The float frame above an underwater vehicle's deck has a 30 mm rigid foam core and a 5 mm plate bonded beneath. This part is the upper skin, and carries two aerials. Datum: centreline; x sideways, y aft.

- M5 bolts with 10 mm washers, right through the frame, at (±175, -93), (±137, 24) and (0, 191).
- Aerials: 42 x 21 mm, at (±109, 83). Each has a lead going straight down, and M3 threads 13 mm to each side of it along its length.
- A camera fills the middle ahead of y = -10. A hand must reach a carrying bar at y = 99 from above.
- Load: 55 N up or down at the rear tip, from a careless grab. The frame is held at the front bolts and at (±57, 11).
- At most 400 mm wide. Sea water, sun; 30 a year.

Bonded to the core, this plate works as one face of a sandwich, so it can be thin: 3 mm ABS, routed from sheet with no tooling. Plain ABS turns brittle in the sun, and this face lies in it: the sheet must be ABS with a co-extruded ASA cap, 3 mm in all, with the cap upward and the bare ABS bonded to the core.

The shape follows the bolts. Two horns run forward past the camera to the front pair, a cross bar passes behind it, and two side bars meet at the rear bolt. The opening between them leaves room for a hand on the carrying bar.

The side bars are about 18 mm wide, and each aerial's 11 mm lead hole is their weakest spot. Half of 55 N at the tip, 153 mm away, makes 4.2 N m. Over the 34 mm between the two skins that is 124 N, on 20 mm² of plastic: about 6 MPa.

Aerial screws come from below through 3.4 mm holes, so the aerials' tops stay closed. The bolt holes are 5.5 mm. Rows of slots and small holes follow the bars.

The part in CadQuery (millimetres):

```python
"""Frame top."""

import math
import cadquery as cq

SIDES = (1, -1)
CLEAR = {2.2: 2.5, 2.5: 2.9, 2.9: 3.3, 3: 3.4, 4: 4.5, 5: 5.5}  # clearance holes, ISO 273
FRAME_TOP_T = 3
FRAME_ARCH, FRAME_BACK = [(166, 3, 75)], [(191, -68, 40), (158, 33, 30), (29, 204, 8)]
FRAME_HORN = [(162, -103, 5), (188, -104, 14)]
FRAME_OPENING = [(147, 19, 18), (33, 168, 8)]
HORN_BOLT = (175, -93)
MID_BOLT = (137, 24)
REAR_BOLT = (0, 191)
FRAME_BOLTS = [(s * x, y) for x, y in (HORN_BOLT, MID_BOLT) for s in SIDES] + [REAR_BOLT]
FRAME_HOLES = [(143, 8, 12), (150, -12, 12), (176, -54, 6), (77, 11, 6), (161, -4, 5), (150, 28, 5)]  # x, y, d
FRAME_SLOTS = [(166, -20, 18, 7, 108), (157, 11, 16, 7, 108), (130, 55, 14, 7, 127), (78, 124, 22, 7, 127), (56, 153, 20, 7, 127), (35, 182, 18, 7, 127), (17, 197, 15, 5, 0)]  # x, y, length, width, angle
AERIAL_AT = (109, 83)
AERIAL_TURN = 127
AERIAL_HOLE = 11
AERIAL_SCREW = 13


def both(half):
    """A half outline and its mirror image."""
    return [*half, *((-x, *rest) for x, *rest in half[::-1])]


def outline(corners):
    """A closed wire from corners (x, y, radius)."""
    wire = cq.Workplane("XY")
    for i, (x, y, r) in enumerate(corners):
        p = cq.Vector(x, y)
        before, after = corners[i - 1], corners[(i + 1) % len(corners)]
        a, b = ((cq.Vector(*q[:2]) - p).normalized() for q in (before, after))
        half = math.acos(a.dot(b)) / 2
        start = p + a * (r / math.tan(half))
        middle = p + (a + b).normalized() * (r / math.sin(half) - r)
        end = p + b * (r / math.tan(half))
        wire = wire.lineTo(start.x, start.y) if i else wire.moveTo(start.x, start.y)
        wire = wire.threePointArc((middle.x, middle.y), (end.x, end.y))
    return wire.close()


def holes(body, spots, d):
    return body.faces(">Z").workplane(origin=(0, 0, 0)).pushPoints(spots).hole(d)


def slot(x, y, length, width, angle):
    return (
        cq.Workplane("XY")
        .box(length, width, FRAME_TOP_T, centered=(True, True, False))
        .edges("|Z")
        .fillet(2.2)
        .rotate((0, 0, 0), (0, 0, 1), angle)
        .translate((x, y, 0))
    )


turn = math.radians(AERIAL_TURN)
AERIAL_SCREWS = [
    (s * (AERIAL_AT[0] + t * AERIAL_SCREW * math.cos(turn)), AERIAL_AT[1] + t * AERIAL_SCREW * math.sin(turn))
    for s in SIDES
    for t in SIDES
]

plate = outline(both(FRAME_ARCH + FRAME_HORN + FRAME_BACK)).extrude(FRAME_TOP_T)
plate = plate.cut(outline(both(FRAME_OPENING)).extrude(FRAME_TOP_T))

plate = holes(plate, FRAME_BOLTS, CLEAR[5])
plate = holes(plate, AERIAL_SCREWS, CLEAR[3])
for x, y, d in FRAME_HOLES + [(*AERIAL_AT, AERIAL_HOLE)]:
    plate = holes(plate, [(s * x, y) for s in SIDES], d)

for x, y, length, width, angle in FRAME_SLOTS:
    for s in SIDES:
        plate = plate.cut(slot(s * x, y, length, width, s * angle))
plate = plate.cut(slot(0, 178, 46, 5, 0))

result = plate
```
